This side plate carries the right half of a breaker's switching mechanism; 100,000 a year. Its inner face lies 12.5 mm from the centre plane. The handle yoke swings outside, from 14.2 mm.

Datum is the crossbar's axis; (toward supply end, toward front) in mm:
- Crossbar: 10 mm journal in a bearing open to the front. Hold it down.
- Handle pivot, 4 mm: (15.3, 24.5).
- Pins with 2.8 mm necks: (42.5, 33.5), (36.8, 25.8), (−6, 28), (−9.5, 40.5). Up to 80 N each.
- Base: seats at height 13.5, pilot holes 18.8 from the centre plane, at −10 and 21. Beyond 25 the base rises to 20.5.
- ON stop: the yoke's 3.5 mm cross pin, moving toward the supply end, halts at (39.5, 40.5).
- Reset stop: the yoke's top edge, leaning 19.5° to the load end, halts at (−0.8, 50.6).

Each stop takes 86 N here. Everything is assembled from the front.

Pivots, stops and crossbar must keep their places relative to each other, so one stamped plate holds them all. It is 1.5 mm S355 from a progressive die, zinc plated. That thickness leaves 0.2 mm to the yoke. A pin neck at 80 N presses on its hole with only 80/(2.8 × 1.5) = 19 MPa.

Two ears, 7.5 mm wide, are bent outward onto the base's seats. Their screws then go in from the front, beside the mechanism. Between the ears a tongue reaches down and ends in an arc of 5.1 mm radius, which caps the crossbar with 0.1 mm of play.

The stops are part of the outline. A shoulder runs parallel to the radius from the handle's pivot, so the cross pin meets it squarely at ON. A post on the load side meets the yoke's edge at 19.5°.

Toward the supply end the lower edge steps up to 21.1 mm, which clears the base by 0.6 mm.

The model, in OpenSCAD:

```openscad
// Right frame. Its shoulder stops the yoke's pin at ON, its post the yoke's web at reset.
// x runs outward from the inner face, y toward the supply end, z toward the front.
// The brief's datum, the crossbar's axis, lies at SHAFT (y, z), not at the origin.

$fn = 96;

PLAY = 0.2;
SEAM = 43;
CLEAR = 3.2;
SHAFT = [-1, 22.5];
SHAFT_D = 10;
HANDLE = [14.3, 47];
CRADLE = [41.5, 56];
LATCH = [-7, 50.5];
CRADLE_STOP = [35.8, 48.3];
LATCH_STOP = [-10.5, 63];
FRAME_PINS = [CRADLE, LATCH, CRADLE_STOP, LATCH_STOP];
RESET = 19.5;
ON = -13.5;
SHEET_T = 1.5;
BEND_R = 1.2;
FRAME_X = 12.5;
YOKE_TOP = 30;
YOKE_L = 13;
EAR_Z = 36;
EAR_W = 7.5;
EAR_X = 18.8;
EAR_Y = [-11, 20];
ANCHOR = [19.8, 21.2];  // the yoke's cross pin, from the handle's pivot with the handle upright
NECK_D = 2.8;
STUD_D = 4;
YOKE_PIN_D = 3.5;
RUN = 0.1;
eps = 0.01;

function turned(point, angle, shift = [0, 0]) =
    let (c = cos(angle), s = sin(angle))
    [shift.x + point.x * c - point.y * s, shift.y + point.x * s + point.y * c];

function heading(a, b) = atan2(b.y - a.y, b.x - a.x);

// The arc of radius r that rounds corner q between its neighbours p and s.
function arc(p, q, s, r) =
    let (
        u = (p - q) / norm(p - q),
        w = (s - q) / norm(s - q),
        half = acos(u * w) / 2,
        centre = q + (u + w) / norm(u + w) * r / sin(half),
        start = q + u * r / tan(half) - centre,
        sweep = sign(cross(w, u)) * (180 - 2 * half),
        n = ceil($fn * abs(sweep) / 360)
    )
    [for (i = [0:n]) turned(start, sweep * i / n, centre)];

function xy(p) = [p.x, p.y];

// A polygon of [u, v] or [u, v, radius] corners.
module outline(corners) {
    n = len(corners);
    polygon([
        for (i = [0:n - 1])
            let (q = corners[i])
            each len(q) == 3
                ? arc(xy(corners[(i + n - 1) % n]), xy(q), xy(corners[(i + 1) % n]), q[2])
                : [q]
    ]);
}

module holes(d, places) {
    for (p = places) translate(p) circle(d = d);
}

t = SHEET_T;
slit = 1.8;
knuckle = EAR_Z + SHEET_T + BEND_R;
a = EAR_Y[0] - EAR_W / 2;
b = EAR_Y[0] + EAR_W / 2;
c = EAR_Y[1] - EAR_W / 2;
d = EAR_Y[1] + EAR_W / 2;
relief = knuckle + t;
cap = SHAFT.y + 4.2;
sill = SEAM + 0.6;
nose = CRADLE.x + 4;
shoulder = [
    for (u = [4.5, -4.5])
        [each turned([norm(ANCHOR) + u, -YOKE_PIN_D / 2], heading([0, 0], ANCHOR) + ON, HANDLE), 2]
];
post = [
    for (p = [[0, -7, 2], [0, 0.8, 0.8], [4.5, 0.8, 2]])
        [each turned([-YOKE_L / 2 - p[0], YOKE_TOP + p[1]], RESET, HANDLE), p[2]]
];
tip = EAR_X - FRAME_X + 3.2;

module plate() {
    rotate([90, 0, 90]) linear_extrude(t) difference() {
        outline([
            [d, knuckle], [d, sill, 1], [CRADLE_STOP.x + 3, sill, 3], [nose, 51, 4], [nose, 60, 4],
            each shoulder, [22, 66, 10], each post,
            [a, LATCH_STOP.y + 2.5, 4], [a, knuckle], [b, knuckle], [b, relief, 0.8],
            [b + slit, relief, 0.8], [b + slit, cap, 0.5], [SHAFT.x + 5, cap, 0.5],
            [8, relief, 2], [c, relief, 0.8], [c, knuckle]
        ]);
        holes(SHAFT_D + PLAY, [SHAFT]);
        holes(NECK_D + RUN, FRAME_PINS);
        holes(STUD_D + RUN, [HANDLE]);
    }
}

// A bent ear: its side profile, trimmed to its plan with rounded tip and screw hole.
module ear() {
    intersection() {
        rotate([90, 0, 0]) linear_extrude(EAR_W + 2 * eps, center = true)
            outline([
                [0, relief], [0, EAR_Z, BEND_R + t], [tip + eps, EAR_Z], [tip + eps, EAR_Z + t],
                [t, EAR_Z + t, BEND_R], [t, relief]
            ]);
        translate([0, 0, EAR_Z - eps]) linear_extrude(relief - EAR_Z + 2 * eps) difference() {
            outline([
                [-eps, -EAR_W / 2], [tip, -EAR_W / 2, 2.5],
                [tip, EAR_W / 2, 2.5], [-eps, EAR_W / 2]
            ]);
            holes(CLEAR, [[EAR_X - FRAME_X, 0]]);
        }
    }
}

union() {
    plate();
    for (y = EAR_Y) translate([0, y, 0]) ear();
}
```
